Staff work the robot from behind, so the rear half of its torso holds the controls and must come off for service. The torso leans back 12 degrees; measure down its centreline from the shoulder axis. It is up to 270 mm wide and reaches 119 mm behind the seam.

A touch screen with a 116 x 74 mm body is centred 58 mm down. It is screwed to a bezel that is bonded to the shell and has its flat face 123 mm behind the seam. Two 19 mm push buttons sit 152 and 200 mm down, 16 degrees left of the middle, and a 22 mm stop button sits 152 mm down, 16 degrees right. The frame has a level M4 thread on the centreline at shoulder height, which meets the leaning shell 23 mm above the datum along the lean, and two more 342 mm down, 30 degrees to each side of the middle; these two may be 1.5 mm out. Arm tubes of 20 mm pass through the seam at the datum. The skirt's side panels hide everything below about 287 mm at the back. They come off first, as do the two shoulder covers, which hug the torso's sides; the rubber collar round the waist is opened at its glued joint at the back. Expect pushes of 60 N. 200 a year, indoors.

I form this half in ABS with a 3 mm wall, then rout and drill it. Openings cut after forming can move when a screen or button changes, while the mould stays as it is. The seam follows the widest line, so the shell comes off its mould, and off the robot, straight backward.

The screen's window is 118 x 76 mm, 1 mm larger than the body all round. The buttons have holes of 19.5 and 22.5 mm. The stop button stands alone on the right, apart from the two others, so that a hand in a hurry finds it.

At the top, a 5 mm hole round an M4 screw locates the shell. The two holes at the bottom are 7.5 mm, which gives 1.75 mm of float against the 1.5 mm of error. An M4 button head is only 7.6 mm wide, so these two screws need 14 mm washers, which cover the hole wherever the screw lies in it. Half holes of 22 mm clear the arm tubes, so the shell can be removed with the arms in place.

CAD program (FreeCAD, mm):

```python
"""Torso back."""

import math
import FreeCAD as App
import Part
from FreeCAD import Vector

SPOKES = 32  # points round a section
BOND, COAT = 0.15, 0.1  # glue line, and room for the paint under a screw or a bracket
LEAN = 12  # the torso leans back, and is parted along that lean
TORSO = [  # in the leaning axes, from the shoulders
    (-375, 102, -79, 103, 0, 2),
    (-340, 102, -77, 98, 0, 2),
    (-305, 102, -75, 92, 0, 2),
    (-260, 103, -73, 91, 0, 2.1),
    (-210, 108, -74, 98, 0, 2.4),
    (-160, 117, -80, 108, 0, 2.7),
    (-110, 126, -90, 116, 0, 3),
    (-60, 132, -101, 119, 0, 3.2),
    (-20, 135, -98, 116, 0, 3.3),
    (10, 135, -83, 110, 0, 3.2),
    (35, 128, -63, 103, 0, 2.9),
    (52, 112, -49, 96, 0, 2.6),
    (68, 82, -38, 88, 0, 2.3),
    (85, 57, -31, 77, 0, 2.1),
    (102, 51, -29, 71, 0, 2),
]
TORSO_WALL, TORSO_DRAFT = 3, 0.06
TORSO_BELOW, TORSO_ABOVE = 355, 88  # its lower edge is tucked into the skirt
SHELL_HOLE = 5  # a hole that locates a piece on an M4 screw
FLOAT_HOLE = 7.5
TORSO_SCREW_AT, TORSO_SCREWS = -342, (65, -65, 150, -150)
TUBE_D = 20
SCREEN_BODY = (116, 74, 26)
SCREEN_AT = -58
BEZEL_Y = 123
WINDOW_PLAY = 1
WINDOW_R = 7
BUTTON_AT, POWER_D, STOP_D = (-152, 16), 19, 22  # along the lean, and degrees from the middle of the back; the stop button's hole is to IEC 60947
RELEASE_AT = -200  # the brakes' release button, under the power button


def eased(rows, count):
    """Rows at even steps on smooth curves through the given ones."""
    steps = [math.dist(a[:4], b[:4]) for a, b in zip(rows, rows[1:])]
    rates = [[(v - u) / h for u, v in zip(a, b)] for a, b, h in zip(rows, rows[1:], steps)]
    slopes = [rates[0], *([(p * g + q * h) / (h + g) for p, q in zip(a, b)] for a, b, h, g in zip(rates, rates[1:], steps, steps[1:])), rates[-1]]
    out = []
    for i in range(count):
        s, k = i * sum(steps) / (count - 1), 0
        while k < len(steps) - 1 and s > steps[k]:
            s, k = s - steps[k], k + 1
        t, h = s / steps[k], steps[k]
        out.append([(1 + 2 * t) * (1 - t) ** 2 * a + t * (1 - t) ** 2 * h * p + t * t * (3 - 2 * t) * b + t * t * (t - 1) * h * q
                    for a, b, p, q in zip(rows[k], rows[k + 1], slopes[k], slopes[k + 1])])
    return out


def oval(n):
    """Points round a unit superellipse."""
    turns = [(math.cos(k * math.tau / SPOKES), math.sin(k * math.tau / SPOKES)) for k in range(SPOKES)]
    return [(c / (r := (abs(c) ** n + abs(s) ** n) ** (1 / n)), s / r) for c, s in turns]


def level_rings(rows, count, x=0, draft=0):
    """Level sections, each starting at the front; with draft, both halves lean in from the widest line."""
    return [[Vector(x + half * s * (1 - draft * abs(c) * (1 - abs(c))), mid - c * (mid - front if c > 0 else back - mid), z) for c, s in oval(n)]
            for z, half, front, back, mid, n in eased(rows, count)]


def inset_rings(rings, inset):
    """The sections moved inward, square to the surface; the end sections stay level."""
    out, last = [], len(rings) - 1
    for k, ring in enumerate(rings):
        before, after = rings[max(k - 1, 0)], rings[min(k + 1, last)]
        normals = [(ring[(j + 1) % SPOKES] - ring[j - 1]).cross(after[j] - before[j]).normalize() for j in range(SPOKES)]
        points = [p - n * inset for p, n in zip(ring, normals)]
        if k in (0, last):
            level = sum(p.z for p in points) / SPOKES
            points = [Vector(p.x, p.y, level) for p in points]
        out.append(points)
    return out


def lofted(rings, inset=0):
    wires = []
    for ring in inset_rings(rings, inset):
        curve = Part.BSplineCurve()
        curve.interpolate(Points=ring, PeriodicFlag=True, Parameters=[float(k) for k in range(SPOKES + 1)])
        wires.append(Part.Wire([curve.toShape()]))
    return Part.makeLoft(wires, True, False, False, 8)


TORSO_RINGS = level_rings(TORSO, 36, draft=TORSO_DRAFT)
torso = lofted(TORSO_RINGS)
painted = lofted(TORSO_RINGS, -COAT)


def bearing_of(degrees):
    """The level direction so many degrees from the front toward the robot's left."""
    return Vector(math.sin(math.radians(degrees)), -math.cos(math.radians(degrees)), 0)


def wall_hole(body, along, degrees, d):
    """A drill through the wall, square to the body where a level line from its middle leaves it."""
    start = Vector(0, 0, along)
    way = bearing_of(degrees)
    line = Part.makeLine(start, start + way * 300)
    point = max((v.Point for v in line.common(body).Vertexes), key=lambda p: p.dot(way))
    side = max(body.Faces, key=lambda f: f.Area)
    normal = side.normalAt(*side.Surface.parameter(point))
    return Part.makeCylinder(d / 2, 20, point - normal * 10, normal)


def screen_window():
    width, height = SCREEN_BODY[0] + 2 * WINDOW_PLAY, SCREEN_BODY[1] + 2 * WINDOW_PLAY
    depth = SCREEN_BODY[2]
    window = Part.makeBox(width, depth, height, Vector(-width / 2, BEZEL_Y - depth, SCREEN_AT - height / 2))
    corners = [e for e in window.Edges if abs(e.BoundBox.YLength - depth) < 0.01]
    return window.makeFillet(WINDOW_R, corners)


# In the leaning axes
half = Part.makeBox(600, 300 - BOND, TORSO_BELOW + TORSO_ABOVE, Vector(-300, BOND, -TORSO_BELOW))
back = torso.common(half).cut(lofted(TORSO_RINGS, TORSO_WALL))

holes = [wall_hole(painted, TORSO_SCREW_AT, a, FLOAT_HOLE) for a in TORSO_SCREWS[2:]]
holes += [
    wall_hole(torso, BUTTON_AT[0], 180 - BUTTON_AT[1], POWER_D + 0.5),
    wall_hole(painted, RELEASE_AT, 180 - BUTTON_AT[1], POWER_D + 0.5),
    wall_hole(torso, BUTTON_AT[0], 180 + BUTTON_AT[1], STOP_D + 0.5),
]

# the back post's screw is level when the torso leans
lean = math.radians(LEAN)
holes.append(Part.makeCylinder(SHELL_HOLE / 2, 150, Vector(0, 0, 0), Vector(0, math.cos(lean), math.sin(lean))))

# the half holes for the arm tubes
for side in (1, -1):
    holes.append(Part.makeCylinder(TUBE_D / 2 + 1, 15, Vector(side * (TORSO[8][1] + 4), 0, 0), Vector(-side, 0, 0)))

back = back.cut(screen_window())
for hole in holes:
    back = back.cut(hole)

result = back
Part.show(result)
```
